A service robot backs onto its dock many times a day, and sprung fingers there touch two of these parts. Datum: front face of the plastic wall that carries them, forward positive, in mm.

- Wall: 3 thick, with an opening 10.6 wide and 12.6 high, and a 4.5 hole 12 to each side for M4 screws from behind.
- The robot's skin is an upright drum of radius 245, with a window 38 x 14 centred on the opening. It lies at +16 in the middle of the window and at +15.3 at the window's left and right ends. The touching face should fill it and lie no more than 2 behind the skin.
- Current: 3 A at 48 V.
- A ring lug for M4 connects behind the wall. Its joint must not clamp through plastic, which creeps and loosens.
- Mopped floors, fingers, daily rubbing.
- 6,000 a year.

The lug joint decides the shape. A tongue 10 mm wide and 6 mm long passes through the wall and stands 3 mm out behind it, so the lug is screwed metal to metal on its end.

Brass C360 conducts well and cuts freely. A 21 x 12 mm bar is sawn to 36 mm and the tongue milled at its back. An 8 µm nickel coat protects the face against tarnish and cleaning water. The head is 36 x 12 mm, which leaves 1 mm all round in the window, and 15 mm deep, so its flat face lies 1 mm behind the round skin in the middle and 0.3 mm behind it at the left and right ends.

Two blind M4 threads, 12 mm to each side, pull the shoulders against the wall. They end 3 mm short of the touching face, which stays unbroken. Long edges have a 1 mm radius so that the dock's fingers slide on.

The model, in CadQuery:

```python
"""Charging contact. Its tongue reaches through the carrier, so that the cable lug is screwed straight onto the brass."""

import cadquery as cq

SIDES = (-1, 1)
WALL = 3

BASE_R = 245
CONTACT_W = 36
CONTACT_H = 12
CARRIER_Y = 226
CONTACT_L, CONTACT_PITCH, CONTACT_HOLE = BASE_R - 1 - CARRIER_Y - WALL, 24, (8, 11)
TONGUE_W, TONGUE_L, LUG_HOLE = 10, 6, (10, 13)


def blind_thread(at, d, core, thread, depth):
    """A threaded hole along +Y, with the point of its core drill."""
    return (
        cq.Workplane("XY")
        .polyline([
            (0, 0),
            (d / 2, 0),
            (d / 2, thread),
            (core / 2, thread),
            (core / 2, depth),
            (0, depth + 0.3 * core),
        ])
        .close()
        .revolve(360, (0, 0), (0, 1))
        .translate(at)
    )


contact = (
    cq.Workplane("YZ")
    .center((CONTACT_L - TONGUE_L) / 2, 0)
    .rect(CONTACT_L + TONGUE_L, CONTACT_H)
    .extrude(CONTACT_W / 2, both=True)
    .edges("|X")
    .fillet(1)
)
for side in SIDES:
    beside_tongue = cq.Workplane("XY").box(CONTACT_W, TONGUE_L, 2 * CONTACT_H)
    contact = contact.cut(beside_tongue.translate((side * (TONGUE_W + CONTACT_W) / 2, -TONGUE_L / 2, 0)))
    contact = contact.cut(blind_thread((side * CONTACT_PITCH / 2, 0, 0), 4, 3.3, *CONTACT_HOLE))
contact = contact.cut(blind_thread((0, -TONGUE_L, 0), 4, 3.3, *LUG_HOLE))

result = contact
```
